A belt cover on a brush mulcher has a flat outer plate and a fixed sheet behind. The gap between them must be closed all round, and this part does it.

- The outer plate is 1.5 mm steel with rounded ends of 100 mm radius about two centres 349.5 mm apart. This part is welded to its inner side, flush with its edge.
- The fixed sheet lies 92 mm behind the plate's inner side. Posts set that distance, and nothing else may.
- Inside, a belt tensioner reaches 90 mm below the line of centres, and swings out to 97 mm with the shortest belt that it takes.
- A fixed tab rests on top, 100 mm ahead of the rear centre. An M6 screw comes down through it, 73.5 mm behind the plate's inner side. Nobody can reach a nut inside.
- It is knocked by branches and lifted off with the plate.

Annual quantity: 300.

The shape is a closed band, so I start from a flat strip of 1.5 mm DC01, laser-cut with its hole, roll the two ends round and weld the seam. A deep-drawn cover would save the welds but needs a press tool that 300 a year can't carry.

The seam sits in the middle of the lower straight run. There the ends meet flat, which is easier to line up than a joint in a bend.

The band is 89 mm deep. It stops 3 mm short of the fixed sheet, so the posts alone set the cover's position. The slit that is left is too narrow for a finger. With 98.5 mm inside radius it clears the tensioner by 8.5 mm, and by 1.5 mm with the shortest belt.

An 8.7 mm hole in the top takes a pressed-in M6 nut for the tab's screw. The screw ties down the free edge, which is otherwise held only through the plate.

The model, in build123d:

```python
"""Guard rim."""

import math
from build123d import *

CLINCH_HOLE = {5: 6.4, 6: 8.7}
PIVOT = (531, 340)  # the rear centre
ROTOR = (857, 214)
HEAD_Y = 425
SPAN = math.dist(PIVOT, ROTOR)
GUARD_R, GUARD_T, GUARD_Y, GUARD_DEPTH = 100, 1.5, -520, 89
GUARD_TAB = 100


def side_view(y=0):
    """The plane of a side view at y; it extrudes toward the right side."""
    return Plane.XZ.offset(-y)


def rod(start, end, diameter):
    way = Vector(end) - Vector(start)
    return Solid.make_cylinder(diameter / 2, way.length, Plane(start, z_dir=way))


GUARD_SCREW_Y = -HEAD_Y - 20
RIM_SEAM = 0.5

with BuildPart() as rim:
    with BuildSketch(side_view()):
        with Locations((SPAN / 2, 0)):
            SlotCenterToCenter(SPAN, 2 * GUARD_R)
            SlotCenterToCenter(SPAN, 2 * (GUARD_R - GUARD_T), mode=Mode.SUBTRACT)
        with Locations((SPAN / 2, -GUARD_R)):
            Rectangle(RIM_SEAM, 4 * GUARD_T, mode=Mode.SUBTRACT)
    extrude(amount=-GUARD_DEPTH)
    y = GUARD_SCREW_Y - GUARD_Y - GUARD_T
    add(rod((GUARD_TAB, y, 0), (GUARD_TAB, y, GUARD_R), CLINCH_HOLE[6]), mode=Mode.SUBTRACT)

result = rim.part
```
